This is the pivot edge of a frameless glass shower door: it holds the glass and turns between a bearing at each end. Measure from the pivot axis, with forward toward the glass.

1. The pane is 6 mm thick and its edge lies 13 mm forward. It may not be drilled here.
2. A bottom seal on the glass starts 24.5 mm forward.
3. A fixed rubber lip wipes it 12 mm straight behind the axis, through 90 degrees both ways. At 90 degrees its side meets a rubber stop, also 12 mm from the axis.
4. The lower bearing has a plug of 20.9 mm diameter and two 3.5 mm tapping screws, 17 mm forward and 6.25 mm to either side. The upper one has crush ribs 21.25 mm across.
5. Between the bearings: 1,964 mm.
6. A push at the handle bends the glass against it with 45 N m.
7. Wet; 40,000 a year.

The wiping lip wants a constant radius and the stops want flat sides, so the outline is a half round of 12 mm radius that runs into a 24 mm thick block, ending 24 mm forward. It is extruded in 6063 aluminium with 1.4 mm walls, sawn, polished and anodised.

Inside the round is a tube with a 21.2 mm bore. The lower plug slips in, and the upper bearing's ribs crush by 0.05 mm at the drawn size. That is too little to rely on: an extruded bore can come out about 0.2 mm wide, at 21.4 mm, and the ribs are then 0.15 mm loose. So the upper bearing is also bedded: its ribs get a film of the pane's adhesive before it is pressed in, which fills that gap. The bearing is acetal, which adhesives hold poorly, so the ribs are roughened first to give the film a key; lengthwise it has only the pivot pin's friction to resist. The film goes on the ribs and not into the bore, so that the stile's end scrapes off the excess, which is wiped away before the bearing seats and stays clear of the pin. Two open ports with a 2.7 mm pilot take the lower bearing's screws.

The glass is bonded, which spares it any holes. The groove is 7 mm wide, so each face gets 0.5 mm of structural adhesive, and small lips at the mouth centre the pane and key the adhesive. The bond is 11 mm deep. Under the push it sees about 6 x 45,000 / (1,964 x 11²) = 1.1 MPa, which a structural MS polymer can carry.

The part in CadQuery (millimetres):

```python
"""Stile."""

from math import hypot
import cadquery as cq

HEIGHT = 2000
GLASS = 6
WALL = 1.4
BOND = 0.15
EDGE_R = 0.5
STILE_R, STILE_FRONT = 12, 24
STILE_BOND = 0.5
SMALL_PILOT = 2.7
STILE_PORTS = [(17, side * (GLASS / 2 + STILE_BOND + WALL + SMALL_PILOT / 2)) for side in (1, -1)]
BRACKET_T = 10
PLATE_T = 3
BORE_R = STILE_R - WALL
CAM_PLATE = 2
CAM_H = 6
LIFT, SPARE = 5, 2
FOLLOWER_Z = BRACKET_T + CAM_PLATE + CAM_H - LIFT
DOOR_Z = FOLLOWER_Z + PLATE_T
DOOR_H = HEIGHT - BRACKET_T - LIFT - SPARE - PLATE_T - DOOR_Z


def grooved_outline():
    groove = GLASS / 2 + STILE_BOND
    return (
        cq.Workplane("XY")
        .moveTo(0, -STILE_R)
        .lineTo(STILE_FRONT - 2, -STILE_R)
        .tangentArcPoint((2, 2))
        .lineTo(STILE_FRONT, -groove)
        .lineTo(STILE_R, -groove)
        .lineTo(STILE_R, groove)
        .lineTo(STILE_FRONT, groove)
        .lineTo(STILE_FRONT, STILE_R - 2)
        .tangentArcPoint((-2, 2))
        .lineTo(0, STILE_R)
        .threePointArc((-STILE_R, 0), (0, -STILE_R))
        .close()
    )


def stile_chambers():
    """The two hollows beside the glass groove, less the bosses of the screw ports."""
    tube = cq.Workplane("XY").circle(STILE_R).extrude(DOOR_H)
    bosses = cq.Workplane("XY").pushPoints(STILE_PORTS).circle(SMALL_PILOT / 2 + WALL).extrude(DOOR_H)
    return (
        grooved_outline()
        .offset2D(-WALL)
        .extrude(DOOR_H)
        .cut(tube)
        .edges("|Z")
        .filter(lambda e: abs(hypot(e.Center().x, e.Center().y) - STILE_R) < 0.01)
        .fillet(EDGE_R)
        .cut(bosses)
    )


# lips that centre the pane and key its adhesive
lips = (
    cq.Workplane("XY")
    .center(STILE_FRONT - WALL / 2, 0)
    .rarray(1, GLASS + 2 * STILE_BOND, 1, 2)
    .rect(WALL, 2 * (STILE_BOND - BOND))
    .extrude(DOOR_H)
)

# as extruded, up to 0.2 mm wide; adhesive on the upper bearing's ribs fills the gap
bore = cq.Workplane("XY").circle(BORE_R).extrude(DOOR_H)
pilots = cq.Workplane("XY").pushPoints(STILE_PORTS).circle(SMALL_PILOT / 2).extrude(DOOR_H)

# each port's mouth looks away from the glass
mouth = SMALL_PILOT / 2 + WALL
mouths = (
    cq.Workplane("XY")
    .pushPoints([(x, y + side * mouth / 2) for (x, y), side in zip(STILE_PORTS, (1, -1))])
    .rect(SMALL_PILOT / 2, mouth)
    .extrude(DOOR_H)
)

# A tube for the lower and upper bearings, with the glass groove and two screw ports in front of it.
stile = (
    grooved_outline()
    .extrude(DOOR_H)
    .cut(stile_chambers())
    .union(lips)
    .cut(bore)
    .cut(pilots)
    .cut(mouths)
)

result = stile
```
